A servo motor's stator is a ring of twelve separately wound teeth, and this sheet is one layer of one tooth. Radii are from the motor's axis. The closed ring goes into an aluminium housing bored to 55 mm and surrounds an eight-pole rotor, 29 mm across, with 0.5 mm of air. Each side of the tooth takes 52 turns of 0.6 mm enamelled wire, 18.3 mm² in all, inside a 0.15 mm liner. A 1.2 mm peg on the end insulator enters at radius 25.9 on the tooth's centre line. The stack is 54 mm long. The field alternates at up to 333 Hz and must cross from tooth to tooth. The ring has to stay tight from 20 to 100 °C under 3.82 N m. With 1,296 in a motor, 38.9 million are needed a year.

Tens of millions a year mean a progressive die, and strip that already carries a bonding varnish, so the stack needs no rivets. I take 0.5 mm sheet: thinner steel loses less at 333 Hz but means more strokes for each stack.

The tooth is 4 mm wide. Its flux splits two ways, so the yoke needs 2 mm, and it has 2.2 mm at the joint. The slot runs from 15.7 to 24.5 mm, which gives the wire about 24.5 mm² a side inside the liner. Neighbouring shoes leave a 2 mm mouth.

One flank of the yoke has a 0.4 mm tongue and the other a matching groove, so twelve identical teeth locate each other. The outside closes to 55.08 mm. Of that 0.08 mm of squeeze, aluminium's extra growth takes 0.05 at 100 °C. The peg's hole is 1.3 mm.

The model, in build123d:

```python
"""Stator lamination. One tooth along X, with its shoe and its share of the yoke."""

from math import cos, degrees, hypot, radians, sin, tan
from build123d import *

SHEET_T = 0.5
STATOR_D, STATOR_BORE, SHRINK_FIT = 55, 30, 0.08    # 0.03 of the fit is left at 100 C
TEETH, TOOTH_W, SLOT_OPENING, SLOT_CORNER_R = 12, 4, 2, 0.25
SLOT_INNER, SLOT_OUTER = 15.7, 24.5         # along a tooth, from the axis
JOINT_V = 0.4                               # tongue and groove between two teeth
HALF_PITCH = 180 / TEETH
PEG_R = 25.9
PEG_HOLE = 1.3


def polar(r, angle):
    return r * cos(radians(angle)), r * sin(radians(angle))


def beside_joint(x, inset):
    """The point at x along a tooth that lies inset from the middle of the slot on its +Y side."""
    return x, x * tan(radians(HALF_PITCH)) - inset / cos(radians(HALF_PITCH))


floor, rim = SLOT_OUTER / cos(radians(HALF_PITCH)), (STATOR_D + SHRINK_FIT) / 2
middle = (floor + rim) / 2
flank = [beside_joint(STATOR_BORE / 2 - 1, SLOT_OPENING / 2), beside_joint(SLOT_INNER, SLOT_OPENING / 2),
         (SLOT_INNER, TOOTH_W / 2), (SLOT_OUTER, TOOTH_W / 2)]
with BuildPart() as sheet:
    with BuildSketch() as outline:
        with BuildLine():
            for side in (1, -1):
                joint = [polar(floor, side * HALF_PITCH), polar(middle, side * HALF_PITCH + degrees(JOINT_V / middle)), polar(rim, side * HALF_PITCH)]
                Polyline((flank[0][0], 0), *[(x, side * y) for x, y in flank], *joint)
            ThreePointArc(polar(rim, -HALF_PITCH), (rim, 0), polar(rim, HALF_PITCH))
        make_face()
        Circle(STATOR_BORE / 2, mode=Mode.SUBTRACT)
        fillet([v for v in outline.vertices() if hypot(v.X, v.Y) < floor - 0.1 or abs(hypot(v.X, v.Y) - middle) < 0.1], SLOT_CORNER_R)
        with Locations((PEG_R, 0)):
            Circle(PEG_HOLE / 2, mode=Mode.SUBTRACT)
    extrude(amount=SHEET_T)

result = sheet.part
```
